On each side of a castor wheel, a ring keeps the bearing's inner race away from the welded fork. The fork's inner faces are 156 mm apart, the two bearings' outer faces 140 mm apart and centred between them, the fixed axle is 49.96 mm in diameter, and the inner race's shoulder is 68 mm across with a rubber seal just outside it. The wheel must drop into the fork without force, side loads stay below 20 kN on a dusty floor, and 160 rings are made a year.

The gap is 8 mm a side, but a welded fork is never exact. I make each ring 7.4 mm long, which leaves 1.2 mm of total play to slip wheel and rings in. The wheel can then shift by that much, which a castor doesn't mind.

An outside diameter of 62 mm stays on the inner race and clear of its seal. The 50.1 mm bore slides over the axle. With 0.5 mm chamfers, about 870 mm² of face remains, so 20 kN presses it with 23 MPa. C45 takes that without hardening.

Hollow bar needs little boring. The ring is turned and parted off, and both ends are alike, so it can't be fitted the wrong way round. It is blackened against rust.

The model, in CadQuery:

```python
"""Axle spacer."""

import cadquery as cq

WHEEL_W = 140
BALL = (50, 110, 27)
FORK_W = 156
FORK_PLAY = 1.2
SPACER_D = 62

bore = BALL[0] + 0.1
outside = SPACER_D
length = (FORK_W - FORK_PLAY - WHEEL_W) / 2
lead = 0.5

ring = (
    cq.Workplane("XY")
    .circle(outside / 2)
    .circle(bore / 2)
    .extrude(length)
    .edges(cq.selectors.RadiusNthSelector(0))
    .chamfer(lead)
    .edges(cq.selectors.RadiusNthSelector(-1))
    .chamfer(0.5)
)

result = ring
```
